Needed, 400 times a year: the removable cover over a wiring space in the wall of an air shower, which also carries the user's keypad. Take the cover's centre as datum, seen from the front.

The wall opening is 620 x 190 mm. Eight M4 threaded posts stand 3.8 mm proud of the wall behind the cover, at 107 and 321 mm to either side and 106 above and below. Foam, 6 mm thick when free, must be squeezed round the opening. There is room for 145 mm above the centre, 160 below and 410 to each side.

A stick-on keypad of 170 x 80 sits 40 mm below the centre. Its display and lamps need a window of 96 x 28, 30 below the centre. Its flat tail passes through 73 mm to the right of the keypad's middle. A circuit board hangs behind on four M3 standoffs, 120 x 54 apart about the keypad's middle. People brush past, and cleaners wipe it with alcohol.

People brush against this cover, so its edges must not cut. I make it from 1.21 mm brushed stainless steel 304, laser-cut, and hem all four sides behind the face. The hem is 5 mm deep overall and rounded, so its back just meets the wall when the screws draw the face down on the posts. Behind the face 3.8 mm remain, which squeezes the 6 mm foam by about a third. The hems stop 9 mm short of each corner, though, so the sheet's four corners and the ends of the hems are bare cut edges, which would cut a hand if they were left raw from the laser. My drawing therefore calls for these edges to be deburred and rounded to 0.5 mm on both faces. This is done on the flat blank, while a tool still reaches both sides of the hem ends, and leaves 0.2 mm of the sheet's thickness flat between the two roundings.

At 680 x 250 mm the panel laps the opening by 30 mm all round, enough for the hem and a band of foam, through which the screws pass. The eight screw holes are 4.5 mm.

The openings for the keypad all lie under its 170 x 80 mm outline or its window, so none of them shows: four 4.2 mm holes for the pressed-in standoffs, the 96 x 28 mm window, and a slot of 4 x 20 mm for the tail. The keypad is stuck on over them and closes the face for wiping.

The model, in build123d:

```python
"""Keypad panel."""

from math import acos, sin, tan
from build123d import *

SHEET = 1.21
HEM = 8
POST_H = 5
PANEL_GAP = POST_H - SHEET
CLEAR = {3: 3.4, 4: 4.5, 5: 5.5, 6: 6.6, 8: 9}  # ISO 273 clearance holes
WIDTH = 1290
COLUMN_W = 218
FRAME_FACE = 32
X_OUT = WIDTH / 2
X_BOX = X_OUT - COLUMN_W
X_JAMB = X_BOX - FRAME_FACE
PANEL_W = 680
PANEL_LAP = 30
Z_NOZZLES = 1150
UPPER_PANEL_H, Z_UPPER_PANEL, UPPER_PANEL_SCREWS = 250, 1845, (4, 2)
KEYPAD_DROP = 40
KEYPAD_BOARD = (130, 64)
BOARD_EDGE = 5
DISPLAY_AT = (-30, 10)
DISPLAY_WINDOW = (96, 28)
Z_GRILLE = 280
TAIL_X = KEYPAD_BOARD[0] / 2 + 8
X, Y, Z = Vector(1, 0, 0), Vector(0, 1, 0), Vector(0, 0, 1)


def on(x, y, z, axis=Z, across=None):
    """A place whose own z runs along axis, and its own x along across."""
    return Location(Plane((x, y, z), x_dir=across or (Y if axis.X else X), z_dir=axis))


def within(home, places):
    return [home * p for p in places]


def corners(length, width):
    return [Pos(x * length / 2, y * width / 2) for x in (-1, 1) for y in (-1, 1)]


def panel_screws(height, counts):
    """Screws at even steps round a wall panel, in the middle of its gasket."""
    across, up = counts
    return [Pos((PANEL_W - PANEL_LAP - HEM) * (i / (across - 1) - 0.5), (height - PANEL_LAP - HEM) * (j / (up - 1) - 0.5))
            for i in range(across) for j in range(up) if i in (0, across - 1) or j in (0, up - 1)]


LEFT, OVER = Rot(0, 0, 180), Rot(180, 0, 0)
NOZZLE_PANEL, UPPER_PANEL, GRILLE = (on(X_JAMB, 0, z, -X, -Y) for z in (Z_NOZZLES, Z_UPPER_PANEL, Z_GRILLE))
UPPER_PANEL_HOLES = panel_screws(UPPER_PANEL_H, UPPER_PANEL_SCREWS)
KEYPAD_PANEL = LEFT * UPPER_PANEL
KEYPAD = KEYPAD_PANEL * Pos(0, -KEYPAD_DROP)
KEYPAD_HOLES = corners(*(s - 2 * BOARD_EDGE for s in KEYPAD_BOARD))
KEYPAD_POSTS = within(KEYPAD * OVER, KEYPAD_HOLES)
DISPLAY_WINDOW_SEAT = KEYPAD * Pos(0, DISPLAY_AT[1]) * OVER


def outline(*points):
    """A closed sketch through points (u, v); (u, v, r) rounds that corner."""
    spots, ends, edges = [Vector(*p[:2]) for p in points], [], []
    for k, (spot, point) in enumerate(zip(spots, points)):
        if len(point) == 2:
            ends.append((spot, spot))
            continue
        back, ahead = ((spots[i % len(spots)] - spot).normalized() for i in (k - 1, k + 1))
        half = acos(back.dot(ahead)) / 2
        reach, bulge = point[2] / tan(half), point[2] / sin(half) - point[2]
        ends.append((spot + back * reach, spot + ahead * reach))
        edges.append(Edge.make_three_point_arc(ends[-1][0], spot + (back + ahead).normalized() * bulge, ends[-1][1]))
    edges += [Edge.make_line(a[1], b[0]) for a, b in zip(ends, ends[1:] + ends[:1]) if (a[1] - b[0]).length > 1e-6]
    face = Face(Wire(edges))
    return face if face.normal_at().Z > 0 else -face


def pierce(d, places, home=Pos(), reach=8):
    """Holes along the axes of places; home is where the piece stands among them."""
    with Locations(*within(home.inverse(), places)):
        Cylinder(d / 2, 2 * reach, mode=Mode.SUBTRACT)


def cut_out(width, height, radius, place, home=Pos(), reach=8):
    """A window with round corners."""
    shape = outline(*((x * width / 2, y * height / 2, radius) for x, y in ((-1, -1), (1, -1), (1, 1), (-1, 1))))
    extrude(home.inverse() * place * shape, reach, both=True, mode=Mode.SUBTRACT)


def plaque(width, height, t, radius=1.5):
    with BuildPart() as part:
        with BuildSketch():
            RectangleRounded(width, height, radius)
        extrude(amount=t)
    return part.part


def hem_panel(width, height):
    """A panel whose face is z = 0. Its edges are hemmed behind, and meet the wall as the panel meets its standoffs."""
    deep = SHEET + PANEL_GAP
    add(OVER * plaque(width - deep, height - deep, SHEET, 4))
    for plane, span, length in ((Plane.XZ, width, height), (Plane.YZ, height, width)):
        with BuildSketch(plane) as section, Locations((0, -deep / 2)):
            SlotOverall(span, deep)
            SlotOverall(span - 2 * SHEET, deep - 2 * SHEET, mode=Mode.SUBTRACT)
            Rectangle(span - 2 * HEM, deep, align=(Align.CENTER, Align.MAX), mode=Mode.SUBTRACT)
        extrude(section.sketch, length / 2 - HEM - 1, both=True)  # corners and hem ends are rounded 0.5 on both faces of the flat blank; drawn square


def make_service_panel():
    with BuildPart() as panel:
        hem_panel(PANEL_W, UPPER_PANEL_H)
        pierce(CLEAR[4], UPPER_PANEL_HOLES)
    return panel.part


with BuildPart() as panel:
    add(make_service_panel())
    pierce(4.2, KEYPAD_POSTS, KEYPAD_PANEL)
    cut_out(*DISPLAY_WINDOW, 2, DISPLAY_WINDOW_SEAT, KEYPAD_PANEL)
    cut_out(4, 20, 1, KEYPAD * Pos(TAIL_X, 0), KEYPAD_PANEL)  # for the keypad's tail

result = panel.part
```
